So that the wearer can get into an exoskeleton, a padded plate in front of the shin swings open by 90°, and this piece is the moving half of its hinge. It turns on a 5 mm pin between two fixed lugs 70.4 mm apart; when shut, a removable 5 mm lock pin passes lugs and piece 26 mm ahead of the hinge axis, and a fixed face 9.5 mm behind the axis can serve as a stop. Two M4 cap heads, 7 mm across, stand 4 mm proud of that face, 12 mm outboard of the axis and 25 mm above and below the middle; the open piece must clear them. The plate's bracket bears on a plane 5 mm inboard of the axis, with M4 screws 6.5 and 16.5 mm ahead of it, 26.5 mm above and below the middle; the shin can push with 365 N forward, 80 mm inboard of the hinge, and one design must serve both legs, 20 a year.

The push tries to open the hinge with 365 N × 80 mm = 29 N m, and the lock pin holds it with 29 / 0.026 = 1.1 kN. A leaf 10 mm thick in 6061 carries that: even with the countersinks counted at full depth, bending stays below 90 MPa.

It is 70 mm high, with 0.2 mm of play at each lug, and symmetric about its middle, so it turns over for the other leg. Both pin holes are 5.2 mm.

A heel reaches back 9.5 mm and meets the fixed face at shut, where the lock holes line up. It touches only inboard of the hinge axis, so it swings away from the face on opening; outboard of the axis it would jam. The lock holes have 1 mm lead-ins.

A window, open toward the hinge, saves weight and leaves two arms 17 mm high, with the bracket's screws at mid-height. Their heads are countersunk: with the hinge open by 90°, the leaf's outboard face clears the fixed cap heads by 9.5 - 4 - 5 = 0.5 mm, so nothing may stand proud there.

CAD program (build123d, mm):

```python
"""Shin hinge leaf. Its heel meets the fixed face when the plate is shut, and so lines up the lock holes.

The origin lies at mid-height, 12 mm outboard of the hinge axis and 31.5 mm behind it; x points outboard, y to the back and z up.
"""

import math
from build123d import *

CLEAR = {3: 3.4, 4: 4.5, 5: 5.5, 6: 6.6}
SHANK_MOUNT_D = 44
HINGE_X = -12
HINGE_Y = -31.5
LOCK_Y = -57.5
HINGE_PIN = 5
LEAF_T, LEAF_H, LEAF_END, LEAF_WINDOW, LEAF_SCREW_Z = 10, 70, -64, 36, 26.5
LEAF_SCREW_Y, SHIN_STEP = -38, 10
OUT = Vector(1, 0, 0)
UP = Vector(0, 0, 1)
IN = -OUT
DOWN = -UP


def sin(angle):
    return math.sin(math.radians(angle))


def cos(angle):
    return math.cos(math.radians(angle))


def side_view(x):
    """Sketch plane with coordinates (y, z); its normal points outboard."""
    return Plane.YZ.offset(x)


def sink(points, into, profile):
    tool = Solid.revolve(Face(Wire.make_polygon([(r, 0, z) for r, z in profile])), 360, Axis.Z)
    add([Plane(p, z_dir=into).location * tool for p in points], mode=Mode.SUBTRACT)


def holes(points, into, d, depth, lead=0, point=False):
    """Round holes from these points; lead: a chamfer or countersink at the mouth; point: they end in the drill's cone."""
    mouth = [(d / 2 + lead, 0), (d / 2, lead)] if lead else [(d / 2, 0)]
    sink(points, into, [(0, 0), *mouth, (d / 2, depth), (0, depth + 0.3 * d * point)])


def countersunk(points, into, m, depth):
    """For ISO 10642 heads."""
    holes(points, into, CLEAR[m], depth, lead=(2.24 * m - CLEAR[m]) / 2)


def leaf_screws(x, rows=2):
    return [(x, LEAF_SCREW_Y - k * SHIN_STEP, z) for k in range(rows) for z in (-LEAF_SCREW_Z, LEAF_SCREW_Z)]


r, heel = LEAF_T / 2, -SHANK_MOUNT_D / 2 - HINGE_Y
with BuildPart() as piece:
    with BuildSketch():
        with Locations((HINGE_X, HINGE_Y)):
            Circle(r)
            Rectangle(LEAF_T, HINGE_Y - LEAF_END, align=(Align.CENTER, Align.MAX))
            Polygon((-r, 0), (r * cos(45), r * sin(45)), (-2, heel), (-r, heel), align=None)
    extrude(amount=LEAF_H / 2, both=True)
    with BuildSketch(side_view(HINGE_X)):
        RectangleRounded(2 * (-LOCK_Y - 5), LEAF_WINDOW, 5.5)
    extrude(amount=LEAF_T, both=True, mode=Mode.SUBTRACT)
    holes([(HINGE_X, HINGE_Y, LEAF_H / 2)], DOWN, HINGE_PIN + 0.2, LEAF_H)
    for way in (UP, DOWN):
        holes([(HINGE_X, LOCK_Y, -way.Z * LEAF_H / 2)], way, HINGE_PIN + 0.2, LEAF_H / 2, 1)
    countersunk(leaf_screws(HINGE_X + r), IN, 4, LEAF_T)

result = piece.part
```
